A dicing saw's blade sits on a mount, which is drawn onto the 1 in 5 taper of the spindle's nose. This job is the bolt that draws it on: 120 a year.

Take the mount's front face, where the bolt bears, as the datum. The face is flat to 14.8 mm across and has a 5.5 mm hole. The shaft's end lies 3 mm behind it, tapped M5 from there to 14 mm and drilled to 16 mm. The taper alone must centre the mount.

The blade is held by its own nut, M16 x 1, on the outside of the mount. Blade and nut must come off forward while the bolt stays in.

The taper passes 0.7 N m at most, by friction at a mean radius of 5.75 mm. With a friction of 0.1 that takes a pull of 0.7 x 0.2 / (0.1 x 0.00575) = 243 N. Everything turns at up to 40,000 rpm, in water and silicon slurry.

The blade's nut has to pass over this bolt, and an M16 x 1 thread is about 14.9 mm inside. That limits the head, which I make 14 mm across and 3.5 mm high.

The bolt is turned from 304 bar, which stands the water, and passivated. It reaches 12 mm under the head: 9 mm of that lies in the shaft, and the tip stays 2 mm short of the end of the thread, so it clamps before it bottoms. The M5 shank has 0.25 mm of room all round in the mount's hole and cannot pull the mount off centre.

Under the head, a relief 1.6 mm wide and 3.8 mm across ends the thread, so that the head seats flat. It is the weakest section; 243 N on 11.3 mm² gives 21 N/mm², which is low for this steel.

A pin spanner turns the bolt, by four 2 mm holes round a central 4 mm pilot. The pattern is symmetrical, which keeps the bolt in balance.

CAD program (OpenSCAD, mm):

```openscad
// Mount bolt. Draws the mount onto the shaft's taper.
// Y points forward; the mount's front face, where the head bears, is at y = 11.

$fn = 96;
eps = 0.01;

BOLT_THREAD = 5;
BOLT_SPAN = [-1, 11];
BOLT_HEAD = [14, 3.5];
BOLT_RELIEF = 1.6;

r = BOLT_THREAD / 2;
head = BOLT_HEAD[0] / 2;
tip = BOLT_SPAN[0];
seat = BOLT_SPAN[1];
top = seat + BOLT_HEAD[1];

// A recess in the top of the head
module recess(d, depth) {
    translate([0, 0, top - depth])
        cylinder(d = d, h = depth + eps);
}

// The bolt lies along Y
rotate([-90, 0, 0])
difference() {
    rotate_extrude()
        polygon([
            [0, tip], [r - 0.6, tip], [r, tip + 0.6],
            [r, seat - BOLT_RELIEF], [r - 0.6, seat - BOLT_RELIEF], [r - 0.6, seat],
            [head, seat], [head, top - 0.5], [head - 0.5, top], [0, top]
        ]);

    // pilot and pins of the spanner
    recess(4, 1.5);
    for (a = [0 : 90 : 270])
        rotate([0, 0, a])
            translate([4.6, 0, 0])
                recess(2, 2);
}
```
